A painted fibreboard base for a clinic machine needs its raw edge covered against knocks and damp cloths. The board is 378 x 298 mm and 25 mm thick, with corners of 11 mm radius. Its two long sides face the patient and the back of the machine. The cover carries no load, must leave both faces of the board free, and may add no more than 5 mm a side. We need 500 a year.

Only a thin skin is needed, so I use a single strip of 5052-H32 aluminium, 1 mm thick and 25 mm high, flush with both faces of the board. This alloy bends easily round the 11 mm corners, and the finished outline grows only to 380 x 300 mm.

The strip is laser-cut about 1,336 mm long, rolled at the four corners and painted. One piece means one joint. I put it in the middle of the long back side, where the patient doesn't see or touch it, and leave 0.4 mm between the ends so that a slightly long strip still closes. Left empty, that gap would leave a line of raw board, 0.4 mm wide and 25 mm high, open to damp cloths, so I have it filled flush with sealant once the band is glued on. The band is glued on, so no screw heads stand out along the edge.

CAD program (CadQuery, mm):

```python
"""Edge band."""

import cadquery as cq

BASE_L, BASE_W, BASE_T, BASE_R = 380, 300, 25, 12
BAND_T = 1
GAP = 0.4

inside = (
    cq.Workplane("XY")
    .box(BASE_L - 2 * BAND_T, BASE_W - 2 * BAND_T, BASE_T)
    .edges("|Z")
    .fillet(BASE_R - BAND_T)
)
gap = cq.Workplane("XY", origin=(0, (BASE_W - BAND_T) / 2, 0)).box(GAP, 3 * BAND_T, BASE_T)

strap = (
    cq.Workplane("XY")
    .box(BASE_L, BASE_W, BASE_T)
    .edges("|Z")
    .fillet(BASE_R)
    .cut(inside)
    .cut(gap)  # butts at the back, where sealant fills the gap
)

result = strap
```
